The chassis tub of a walk-behind glazing robot needs a bottom that carries two 34 kg batteries and two vacuum reservoirs; 40 are needed a year. Measured back from the front wall's rear face and out from the centreline, it meets side plates at ±306 mm and the rear wall at 712 mm. Two upright keels stand on it at 50 to 60 mm each side, and a rib runs from each keel to the side plate at 146 mm. M8 tie rods that hold the batteries down pass through at 356 and 496 mm, ±268 mm. The reservoirs' feet take M5 screws at 216 and 286 mm, ±78 and ±274 mm, which one person fits from above. Rain gets in from above and must not stand in any bay.

The floor has to close the tub, hold the equipment and let water out. It is a plain rectangle, 712 × 612 mm, laser-cut from 4 mm S355 and welded to the walls, keels and ribs, which stiffen it.

Four 9 mm holes pass the M8 tie rods. The eight reservoir holes are tapped M5, because one person can't also hold a nut underneath; 4 mm of plate gives five turns of thread. The threads are cut after welding, so that heat and spatter don't spoil them, and are masked when the tub is powder-coated.

Keels and ribs divide the floor into five bays. Six 12 mm drains, at 71 and 176 mm from the front and at 0 and ±180 mm across, put at least one in each. They are cut in the same pass as the outline, so they add almost no cost.

The model, in build123d:

```python
"""Floor.

X runs forward, and the front wall's rear face is at x = -219; y = 0 is the centreline and z = 0 the underside.
Only PIVOT_Z, BODY_BOTTOM and the z of column_face are heights above the ground, which lies 150 below the underside.
The rear wall lies against the front of the robot's leaning column, which sets the floor's rear edge.
"""

import math
from build123d import *

CLEAR = {3: 3.4, 4: 4.5, 5: 5.5, 6: 6.6, 8: 9, 10: 11, 12: 13.5, 16: 17.5, 20: 22}
PIVOT_X, PIVOT_Z, COLUMN_LEAN = -1342, 1280, 15
COLUMN_DEPTH = 200
BODY_HALF, BODY_FRONT, BODY_BOTTOM = 310, -214, 150
WALL_T, SIDE_T, FLOOR_T = 5, 4, 4
INSIDE_HALF = BODY_HALF - SIDE_T
DRAIN_D, DRAINS = 12, [(x, y) for x in (-395, -290) for y in (-180, 0, 180)]  # rain comes in from above, and runs out of each bay between keels and ribs
SHELF_X = -645
TIE_RODS = [(SHELF_X + x, y) for x in (-70, 70) for y in (-268, 268)]
TANK_X = -470
TANK_Y = 176
TANK_SCREWS = (70, 196)
SIDES = (-1, 1)


def sin(degrees):
    return math.sin(math.radians(degrees))


def cos(degrees):
    return math.cos(math.radians(degrees))


def column_face(z, ahead=COLUMN_DEPTH / 2):
    """X of the leaning plane that lies so far ahead of the column's middle, at height z."""
    return PIVOT_X + ((PIVOT_Z - z) * sin(COLUMN_LEAN) + ahead) / cos(COLUMN_LEAN)


def holes(d, *centres):
    """Round holes in the sketch that is being drawn."""
    with Locations(*centres):
        Circle(d / 2, mode=Mode.SUBTRACT)


TANK_BOLTS = [(TANK_X + s * TANK_SCREWS[0] / 2, side * TANK_Y + t * TANK_SCREWS[1] / 2) for side in SIDES for s in SIDES for t in SIDES]

rear, front = column_face(BODY_BOTTOM) + WALL_T * cos(COLUMN_LEAN), BODY_FRONT - WALL_T
with BuildPart() as floor:
    with BuildSketch():
        with Locations(((rear + front) / 2, 0)):
            Rectangle(front - rear, 2 * INSIDE_HALF)
        holes(CLEAR[8], *TIE_RODS)
        holes(5, *TANK_BOLTS)
        holes(DRAIN_D, *DRAINS)
    extrude(amount=FLOOR_T)

result = floor.part
```
